This deck in a mobile robot ties the tops of the wheel suspension together and carries the lidar. Origin midway between the drive wheels, y to the rear, millimetres.

- Guide rods: four, at (±110, ±36). Their shoulders meet the underside, and 10 mm spigots, 2.5 long, must be located without play. Washers and M6 screws close them from above.
- Spring seats: 10 mm pegs at (±110, 0), each pushing up with 164 N at full bump.
- Supports: M6 screws at (±80, −130).
- Lidar on top: M3 threads at ±25 around (0, −208), cable through the middle.
- Relay box on top: M4 screws from above at (±50, −10) and (±50, 40).
- Passing through: hexagon posts, 17.3 across corners, at (±140, −92); cables in a grommet for a 30 mm hole at (−60, −70).
- Room: x within ±170, y from −252 to 85.
- 300 a year.

Everything here meets a flat face, so the deck is a laser-cut plate without folds. The rod spigots set its thickness. At 3 mm it stands 0.5 mm above them, so the washers clamp the deck and not the rod ends.

The springs load it between the rods, over a 72 mm span. A strip 60 mm wide, less the peg's hole, sees 164 × 72 / 4 / (49.5 × 9 / 6) = 40 MPa, which is low for S235.

The plate is 320 × 310 mm with 30 mm corners. The four rod holes are reamed to 10 mm in a jig, because a laser edge would not hold the rods parallel. The relay box's holes are tapped M4, so no nuts are needed underneath. Pegs get 10.5 mm holes, since the rods already locate the deck. The posts pass through 20 mm holes with 1.3 mm to spare at their corners. A 24 mm hole under the lidar lets its plug through. Powder coat protects the steel. The reamed and tapped holes are plugged while it goes on, because even 0.06 mm on their walls would keep the spigots out and clog the threads.

CAD program (FreeCAD, mm):

```python
"""Lidar deck."""

import FreeCAD as App
import Part
from FreeCAD import Vector


def both(*points):
    """Each point, and its twin on the other side of the robot."""
    return [(side * p[0], *p[1:]) for p in points for side in (1, -1)]


def four(x, y, at=(0, 0)):
    return [(at[0] + i * x, at[1] + j * y) for j in (-1, 1) for i in (1, -1)]


CLEAR = {3: 3.4, 4: 4.5, 5: 5.5, 6: 6.6}
DECK = 3
ROD_PILOT = 10
LIDAR_DECK_W, LIDAR_DECK_Y = 320, (-250, 60)
MAIN_POSTS = both((140, -92), (140, 100), (92, 240))
LIDAR_POSTS = both((80, -130))
GROMMET_HOLE = 30
GROMMET_BORE = 24
SMALL_HOLE = 20
SENSOR_WAY = (-60, -70)
ROD_X = 110
ROD_Y = 36
RODS = four(ROD_X, ROD_Y)
SPRING_PEG = 10
SHELL_CORNER = 30
LIDAR_Y = -208
LIDAR_SCREW = 25
BRAKE_AT = (0, 15)
BRAKE_SCREW = (50, 25)


def holes(shape, points, d, reach=10):
    """Round holes through whatever lies within reach of the plane."""
    for x, y in points:
        shape = shape.cut(Part.makeCylinder(d / 2, 2 * reach, Vector(x, y, -reach)))
    return shape


def make_lidar_deck():
    deck = Part.makeBox(
        LIDAR_DECK_W,
        LIDAR_DECK_Y[1] - LIDAR_DECK_Y[0],
        DECK,
        Vector(-LIDAR_DECK_W / 2, LIDAR_DECK_Y[0], 0),
    )
    corners = [e for e in deck.Edges if e.BoundBox.ZLength > DECK / 2]
    deck = deck.makeFillet(SHELL_CORNER, corners)
    deck = holes(deck, LIDAR_POSTS, CLEAR[6])
    deck = holes(deck, RODS, ROD_PILOT)
    deck = holes(deck, both((ROD_X, 0)), SPRING_PEG + 0.5)
    deck = holes(deck, MAIN_POSTS[:2], SMALL_HOLE)
    deck = holes(deck, four(*BRAKE_SCREW, BRAKE_AT), 4)
    deck = holes(deck, [SENSOR_WAY], GROMMET_HOLE)
    deck = holes(deck, [(0, LIDAR_Y)], GROMMET_BORE)
    deck = holes(deck, four(LIDAR_SCREW, LIDAR_SCREW, (0, LIDAR_Y)), CLEAR[3])
    return deck


result = make_lidar_deck()
Part.show(result)
```
